- Purpose: the track on which one gripper jaw slides 10 mm. Measure out from the gripper's axis and up from the seat.
- Seat: a 29 mm wide groove in an aluminium head 88 across, 11.5 deep, with M3 threads 26.5 out and 8.3 to each side. Two more tracks meet this one at 120°.
- Centre: a round cover with a 19 crown and a flange 21.5 x 1.2, which the three tracks must keep down.
- Jaw foot: 24.96 wide, 5.96 high, its lower edges chamfered 0.8, sliding at height 5.5. Hardened strips close the top at 11.5.
- A lever 8 thick passes up through the track and sweeps from 14 to 32 out.
- A 4 mm switch looks up at the jaw, 37 out.
- Load: up to 1.8 kN on the floor near one end of the foot. Three million cycles, some chips.
- 1,500 needed yearly.

Millions of strokes with chips about call for a hard track, while the head round it is soft. A separate channel in 16MnCr5 gives that: milled from flat bar, case-hardened, and ground inside and out to take out the distortion.

It is 28.96 mm wide with a 25 mm track, which leaves walls of 2 mm; the seat backs them. The floor is 5.5 mm thick. A radius of 0.8 mm at the track's corners gives the wheel room and avoids a sharp hardened corner.

The window, 19.6 by 8.8 mm, clears the lever's sweep. The M3 heads sit 0.2 mm below the track, so the jaw passes over them.

The inner end is mitred for its two neighbours and cut to a 19.3 mm circle round the crown. A relief underneath, 22 mm across and 1.3 mm deep, traps the flange with 0.1 mm of play. A 4.2 mm hole serves the switch.

The model, in build123d:

```python
"""Guide."""

import math
from build123d import *

HEAD_D = 88
TOP_Z = 67.5
EDGE = 0.3
LEAD = 0.5  # lead-in chamfers
SLIDE_PLAY = 0.04
CHAMBER_D = 19
GUIDE_W = 29
GUIDE_Z = 56
GUIDE_FLOOR = 5.5
TRACK_W = 25
GUIDE_TIP = 0.2  # the mitres' point lies so far off the axis
GUIDE_END_D = CHAMBER_D + 0.3  # the three inner ends close round the centre cover
GUIDE_RELIEF = (22, 1.3)  # and hold its flange down: across, deep
WINDOW_X = 22.8
GUIDE_WINDOW = (19.6, 8.8)
WINDOW_R = 1.6
GUIDE_SCREW = (26.5, 8.3)
GUIDE_SCREW_SUNK = 0.2
ROOT_R = 0.5  # inside corners that are hardened
GROUND_ROOT_R = 0.8  # the same beside a ground face, with the stock that the wheel leaves there
SWITCH_X = 37
SWITCH_HOLE_D = 4.2
CLEAR = {3: 3.4, 4: 4.5, 5: 5.5, 6: 6.6}
SUNK_RIM = 0.2  # DIN 7991: head 2 d across, with a plain rim
MAX = (Align.CENTER, Align.CENTER, Align.MAX)
FROM_Y = (Align.CENTER, Align.MIN)


def polar(r, angle, z=0):
    return (r * math.cos(math.radians(angle)), r * math.sin(math.radians(angle)), z)


def turned(outline):
    """A solid of revolution about z from (radius, z) points."""
    with BuildPart() as body:
        with BuildSketch(Plane.XZ):
            with BuildLine():
                Polyline(*outline, close=True)
            make_face()
        revolve(axis=Axis.Z)
    return body.part


def countersunk(d, sunk, depth):
    """Seat and clearance hole for a DIN 7991 screw."""
    top, r = d + SUNK_RIM + sunk, CLEAR[d] / 2
    return turned([(0, 0), (top, 0), (r, r - top), (r, -depth), (0, -depth)])


def rounded_seat(d, depth):
    """A flat-bottomed recess down from z = 0, with a radius at its root."""
    with BuildPart() as seat:
        Cylinder(d / 2, depth, align=MAX)
        fillet(seat.edges().sort_by(Axis.Z)[0], ROOT_R)
    return seat.part


def mouth(d, lead=EDGE):
    """The chamfer of a hole that runs down from z = 0."""
    return turned([(0, 0), (d / 2 + lead, 0), (d / 2, -lead), (0, -lead)])


def from_below(r, angle, z):
    return Pos(*polar(r, angle, z)) * Rot(180, 0, 0)


def guide_outline(stock=0):
    """A bar, mitred inside as far as the centre cover, with the head's round outside."""
    half = (GUIDE_W - SLIDE_PLAY) / 2 + stock
    mitre = GUIDE_TIP + half / math.tan(math.radians(60))
    with BuildSketch() as outline:
        Polygon((GUIDE_TIP, 0), (mitre, -half), (HEAD_D, -half), (HEAD_D, half), (mitre, half), align=None)
        Circle(HEAD_D / 2, mode=Mode.INTERSECT)
        Circle(GUIDE_END_D / 2, mode=Mode.SUBTRACT)
    return outline.sketch


def pocket_mouth(part, length, width, x):
    """The edges round a pocket in the face that lies on z = 0."""
    return [e for e in part.edges().group_by(Axis.Z)[0] if all(abs(v.X - x) < length / 2 + 0.1 and abs(v.Y) < width / 2 + 0.1 for v in e.vertices())]


with BuildPart() as guide:
    with BuildSketch(Plane.YZ) as channel:
        Rectangle(GUIDE_W - SLIDE_PLAY, TOP_Z - GUIDE_Z, align=FROM_Y)
        chamfer(channel.vertices().group_by(Axis.Y)[0], LEAD)
        with Locations((0, GUIDE_FLOOR)):
            RectangleRounded(TRACK_W, TOP_Z, GROUND_ROOT_R, align=FROM_Y, mode=Mode.SUBTRACT)
    extrude(amount=HEAD_D)
    extrude(guide_outline(), amount=TOP_Z - GUIDE_Z, mode=Mode.INTERSECT)
    with BuildSketch():
        with Locations((WINDOW_X, 0)):
            RectangleRounded(*GUIDE_WINDOW, WINDOW_R)
    extrude(amount=GUIDE_FLOOR, mode=Mode.SUBTRACT)
    chamfer(pocket_mouth(guide, *GUIDE_WINDOW, WINDOW_X), EDGE)
    with Locations(from_below(0, 0, 0)):
        add(rounded_seat(*GUIDE_RELIEF), mode=Mode.SUBTRACT)
    with Locations(from_below(SWITCH_X, 0, 0)):
        Hole(SWITCH_HOLE_D / 2, GUIDE_FLOOR)
        add(mouth(SWITCH_HOLE_D), mode=Mode.SUBTRACT)
    with Locations(*[(GUIDE_SCREW[0], side * GUIDE_SCREW[1], GUIDE_FLOOR) for side in (1, -1)]):
        add(countersunk(3, GUIDE_SCREW_SUNK, GUIDE_FLOOR), mode=Mode.SUBTRACT)

result = guide.part
```
